The fixed foot of a classroom robot arm, 300 a year, is held to a board by four M2 screws on a 64 mm circle, inside an 80 mm free circle, and carries an upright micro servo on its centre line. With heights from the board and lengths from the shaft, the servo's underside is at 0.2 mm; its 12.2 mm wide case runs 5.9 mm toward the lead and 16.7 mm away; its ears' undersides are at 16.6 mm, with holes 8.5 and 19.3 mm out for 2 × 8 mm tapping screws; and its lead leaves at 4.4 mm, ending in a 2.5 × 7.8 mm plug. The servo's horn carries a 60 mm disc, underside at 27.8 mm, which turns 180° and brings 0.137 N m of stall torque and a 0.063 N m tilting moment that the servo's plastic bush shouldn't take alone.

At 300 a year I print this in PLA, floor down. A 60 mm cup with 2 mm walls fits inside the screw circle, and four lugs reach out to 34.8 mm radius for the screws.

The tilt needs a wide support, so a ring of 25.4 to 27 mm radius stands on the rim with its top at 27.6 mm. That is 0.2 mm under the disc, so the ring touches only when the disc leans, and then takes about 0.063 / 0.026 = 2.4 N. The rim widens inward on a steep cone that prints without support.

The servo's underside lies below the top of the 1.6 mm floor, so the floor is open there. Two posts carry the ears at 16.6 mm, with 1.7 mm pilot holes. The cradle is open on one side: the servo goes down 5 mm beside its seat and slides in, its lead passing through a notch under the near post. An 8.6 mm hole in the wall passes the plug, which is 8.2 mm across its corners.

The model, in build123d:

```python
"""Base."""

from build123d import *

SERVO_WIDTH = 12.2
SERVO_NEAR, SERVO_FAR = 5.9, -16.7  # ends of the case
SERVO_MID = (SERVO_NEAR + SERVO_FAR) / 2
EAR_UNDER = 16.4
EAR_PITCH = 27.8
NEAR_EAR, FAR_EAR = SERVO_MID + EAR_PITCH / 2, SERVO_MID - EAR_PITCH / 2
TOWER_TOP = 27
RUN = 0.3  # margin for picking the edges to chamfer
END_GAP = 0.2  # between the thrust ring and the disc
SEAT = 0.15  # a side, round a servo
LEAD_IN = 0.3
PILOT_D = 1.7
PILOT_DEPTH = 6.5
LINK_FACE = TOWER_TOP + 0.6  # a driven link's face toward its servo
BASE_D, BASE_HEIGHT = 60, 27.2
BASE_WALL, BASE_FLOOR = 2, 1.6
RIM_WIDTH, RIM_HEIGHT, RIM_GAP = 4.6, 2.4, 0.6
LAND_WIDTH = 1.6  # the greased thrust ring that the disc leans on, at the rim's inner edge
CRADLE_LENGTH, CRADLE_WIDTH = 34, 16
POST_EDGE, NOTCH_HALF, NOTCH_TOP, SIDE_ENTRY = 2.6, 2.5, 5.6, 5  # the lead's way past and under the near post
LUGS, LUG_CIRCLE, LUG_HOLE = 4, 64, 2.5  # for M2 screws into a bench
LUG_WIDTH, LUG_REACH, LUG_HEIGHT, LUG_CORNER = 6, 34.8, 2.6, 2
CABLE_HOLE_D, CABLE_HOLE_Z = 8.6, 8.5  # passes the lead's plug, 8.2 across its corners
DISC_UNDER = BASE_HEIGHT + RIM_GAP
BASE_SERVO = Pos(0, 0, DISC_UNDER - LINK_FACE) * Rot(0, 0, 90)


def side(y):
    """A sketch plane for a link's side view; it extrudes toward -y."""
    return Plane.XZ.offset(-y)


def span(x0, x1, y0, y1, corner=0, mode=Mode.ADD):
    """A rectangle from edge to edge, in the open sketch."""
    with Locations(((x0 + x1) / 2, (y0 + y1) / 2)):
        if corner:
            RectangleRounded(abs(x1 - x0), abs(y1 - y0), corner, mode=mode)
        else:
            Rectangle(abs(x1 - x0), abs(y1 - y0), mode=mode)


def screw_hole(place, d=PILOT_D, depth=PILOT_DEPTH):
    """A hole with a lead-in, down from a place, in the open part."""
    with Locations(place):
        CounterSinkHole(d / 2, d / 2 + LEAD_IN, depth, counter_sink_angle=90)


outer, inner, land = BASE_D / 2, BASE_D / 2 - BASE_WALL, BASE_D / 2 - RIM_WIDTH
rim = BASE_HEIGHT - RIM_HEIGHT
ear_z, seat = BASE_SERVO.position.Z + EAR_UNDER, SERVO_WIDTH / 2 + SEAT
with BuildPart() as p:
    with BuildSketch(Plane.XZ):
        Polygon((0, 0), (outer, 0), (outer, BASE_HEIGHT), (land, BASE_HEIGHT), (land, rim), (inner, rim - 1.5 * (inner - land)), (inner, BASE_FLOOR), (0, BASE_FLOOR), align=None)
        # The horn sets the disc's height, and the thrust ring stands one layer clear, so that the horn's screw can't draw the disc onto it.
        # When the arm reaches out, the disc leans on the ring, which then takes the tilting moment off the servo's shaft
        span(land, land + LAND_WIDTH, BASE_HEIGHT, DISC_UNDER - END_GAP)
    revolve()
    with BuildSketch():
        with PolarLocations(0, LUGS):
            span(inner - 1, LUG_REACH, -LUG_WIDTH / 2, LUG_WIDTH / 2, LUG_CORNER)
        Circle(inner + 0.5, mode=Mode.SUBTRACT)
        with PolarLocations(LUG_CIRCLE / 2, LUGS):
            Circle(LUG_HOLE / 2, mode=Mode.SUBTRACT)
    extrude(amount=LUG_HEIGHT)
    # Cradle, open on one side: the SG90 goes down beside its seat and slides across, its lead passing under the near post
    with BuildSketch():
        with Locations((0, SERVO_MID)):
            RectangleRounded(CRADLE_WIDTH, CRADLE_LENGTH, 2)
    extrude(amount=ear_z)
    with BuildSketch():
        span(-seat, seat + SIDE_ENTRY, SERVO_FAR - SEAT, SERVO_NEAR + SEAT)
    extrude(amount=ear_z, mode=Mode.SUBTRACT)
    with BuildSketch(side(CRADLE_LENGTH / 2)):
        Polygon(
            (-NOTCH_HALF, BASE_FLOOR), (CRADLE_WIDTH, BASE_FLOOR), (CRADLE_WIDTH, ear_z), (POST_EDGE, ear_z),
            (POST_EDGE, NOTCH_TOP + NOTCH_HALF + POST_EDGE), (-NOTCH_HALF, NOTCH_TOP), align=None,
        )
    extrude(amount=CRADLE_LENGTH / 2, mode=Mode.SUBTRACT)
    top = p.edges().filter_by_position(Axis.Z, ear_z - 0.1, ear_z + 0.1)
    chamfer(top.filter_by_position(Axis.Y, SERVO_FAR - RUN, SERVO_NEAR + RUN).filter_by_position(Axis.X, -seat - 0.1, seat), LEAD_IN)
    for ear in (NEAR_EAR, FAR_EAR):
        screw_hole(BASE_SERVO * Pos(ear, 0, EAR_UNDER))
    with BuildSketch(side(outer)):
        with Locations((0, CABLE_HOLE_Z)):
            Circle(CABLE_HOLE_D / 2)
    extrude(amount=2 * BASE_WALL, mode=Mode.SUBTRACT)

result = p.part
```
